Each of a drone's two battery packs should come out downward through the nose floor, together with the cover of its bay. Design that cover, one type for both bays.

Datum: the middle of the bay, y aft. The opening is 212 x 62 mm; M4 nuts sit in the floor round it at x ±114, y ±20. The pack above is sealed, weighs 1.1 kg and has M4 threads at x ±70, y 0, reached through spacers. Two sockets in its underside must stay usable from below: the power plug, 34 x 14 mm, at (36, 20), and a 14 mm charging socket at (92, 0).

The front cover also carries a camera bracket with M4 screws at x ±15, y −10. The front bay has no floor along its front: its opening runs out to the nose's edge at y −33. There the nose bumper stands, its lower edge 2 mm above the cover, with a recess 110 mm wide and 5 mm high in it. Landing doubles all weights. Splashed water; 300 a year.

A flat plate is enough: 2 mm of 5052, laser-cut to 244 x 66 mm. It overlaps the opening by 16 mm at each side, where the four screws are, and by 2 mm at front and rear, except at the recess, where the rear bay keeps a gap of 5 mm. At the front of the front bay there is no floor to overlap, and a slit stays under the bumper, 2 mm high and at the recess 7 mm. Splashed water gets in at both, which the sealed packs bear.

The pack hangs between the screws. Doubled, pack and camera weigh about 25 N, which bends the plate with 0.5 N m. The weakest section runs through the power plug's opening, and even there it is about 20 MPa.

The plug's opening is 37 x 17 mm and the charging hole 15 mm, so each leaves 0.5 to 1.5 mm of play all round for a pack that sits a little off.

Two 5.4 mm holes take press-in nuts for the camera bracket. Making them in every plate keeps one type for both bays; at the rear they let water drain.

The front edge steps back 7 mm over a width of 110 mm, in line with the bumper's recess. Nothing needs bending, so the plate is finished when it leaves the laser and is anodised.

The model, in OpenSCAD:

```openscad
// Battery hatch.

$fn = 96;
eps = 0.01;

CLEAR = 4.5;  // M4
CLINCH = 5.4;  // M4 shank
PLATE = 2;
NOTCH_W = 110;
NOTCH_DEPTH = 7;
CAMERA_SCREW_X = 15;
CAMERA_SCREW_Y = -362;
PACK_Y = [-352, -221];
PACK_PAD_X = 70;
HATCH = [244, 66];
HATCH_SCREW = [114, 20];
PACK_SOCKET_AT = [36, 20];
PACK_SOCKET = [34, 14];  // a keyed two-pole socket in the pack's underside
CHARGE_X = 92;  // each pack is charged and balanced in place through its hatch
CHARGE_SOCKET = 14;

wide = HATCH[0] / 2;
front = -HATCH[1] / 2;
notch_r = 2;
corner_r = 6;

// The points of an arc about (x, y), from angle a to angle b.
function arc(x, y, r, a, b, steps = $fn / 4) =
    [for (i = [0 : steps]) let (t = a + (b - a) * i / steps) [x + r * cos(t), y + r * sin(t)]];

// The points of an outline that is symmetric about its y axis.
function mirrored(half) =
    concat(half, [for (i = [len(half) - 1 : -1 : 0]) [-half[i][0], half[i][1]]]);

module outline() {
    polygon(mirrored(concat(
        arc(NOTCH_W / 2 - notch_r, front + NOTCH_DEPTH - notch_r, notch_r, 90, 0),
        arc(NOTCH_W / 2 + notch_r, front + notch_r, notch_r, 180, 270),
        arc(wide - corner_r, front + corner_r, corner_r, 270, 360),
        arc(wide - corner_r, -front - corner_r, corner_r, 0, 90)
    )));
}

module rounded_rectangle(size, r) {
    offset(r = r)
        square([size[0] - 2 * r, size[1] - 2 * r], center = true);
}

module hatch() {
    linear_extrude(height = PLATE)
        difference() {
            outline();
            for (x = [-1, 1], y = [-1, 1])
                translate([x * HATCH_SCREW[0], y * HATCH_SCREW[1]])
                    circle(d = CLEAR);
            for (x = [-1, 1])
                translate([x * PACK_PAD_X, 0])
                    circle(d = CLEAR);
            for (x = [-1, 1])
                translate([x * CAMERA_SCREW_X, CAMERA_SCREW_Y - PACK_Y[0]])
                    circle(d = CLINCH);
            translate(PACK_SOCKET_AT)
                rounded_rectangle([PACK_SOCKET[0] + 3, PACK_SOCKET[1] + 3], 2);
            translate([CHARGE_X, 0])
                circle(r = CHARGE_SOCKET / 2 + 0.5);
        }
}

hatch();
```
